A servo motor's front bearing lies against a shoulder in the flange and must not move along the shaft. Design the piece that holds it in from the open side; 12,000 a year.

The bearing is 40 mm outside. Its outer ring's end face runs in to 32.6 mm, and inside that are the seal and the turning inner ring, which nothing may touch. The ring stands 0.15 mm proud of the flange's hub, which is 46 mm across. The hub has three bosses with M3 threads on a 50 mm circle, 120° apart.

The shaft can push the bearing against this piece with 70 N. The motor's coils are close behind: with its screw heads, everything must stay within 4 mm of the bearing's face and inside a radius of 31 mm. The air inside is dry but warm.

A flat plate does this. I stamp it from 2 mm S355 strip and plate it with zinc against rust.

The hole is 34 mm, so the plate bears on the outer 3 mm of the ring's face and stays clear of the seal. The body follows the hub at 46 mm. Only at the screws does it reach further, in three lobes 9.5 mm across, each with a 3.4 mm hole; a full disc out to the lobes would cover winding space for nothing. Blends of 3 mm join lobes and body, which avoids sharp inner corners in the die.

The bearing stands 0.15 mm proud, so the screws press the plate on the ring before it can rest on the hub. That takes out the outer ring's end play. The 70 N is little over 23 N a screw. With low button heads, 1.65 mm high, the stack is 3.65 mm, inside the 4 mm allowed.

The model, in CadQuery:

```python
"""Bearing retainer."""

import math
import cadquery as cq

CLEAR = {2: 2.4, 2.5: 2.9, 3: 3.4, 4: 4.5, 5: 5.5}  # ISO 273 medium
RETAINER_SCREW = 3
RETAINER_CIRCLE = 50
RETAINER_ANGLES = (90, 210, 330)
RETAINER_T, RETAINER_ID, RETAINER_OD, RETAINER_LOBE, RETAINER_BLEND_R = 2, 34, 46, 9.5, 3


def polar(radius, angle):
    return radius * math.cos(math.radians(angle)), radius * math.sin(math.radians(angle))


RETAINER_SCREWS = [polar(RETAINER_CIRCLE / 2, a) for a in RETAINER_ANGLES]

lobes = cq.Workplane("XY").pushPoints(RETAINER_SCREWS).circle(RETAINER_LOBE / 2).extrude(RETAINER_T)


def is_lobe_corner(edge):
    c = edge.Center()
    return abs(math.hypot(c.x, c.y) - RETAINER_OD / 2) < 0.01 and abs(c.y) > 1


retainer = (
    cq.Workplane("XY")
    .circle(RETAINER_OD / 2)
    .extrude(RETAINER_T)
    .union(lobes)
    .edges("|Z")
    .filter(is_lobe_corner)
    .fillet(RETAINER_BLEND_R)
    .faces(">Z")
    .workplane(origin=(0, 0, 0))
    .hole(RETAINER_ID)
    .faces(">Z")
    .workplane(origin=(0, 0, 0))
    .pushPoints(RETAINER_SCREWS)
    .hole(CLEAR[RETAINER_SCREW])
)

result = retainer
```
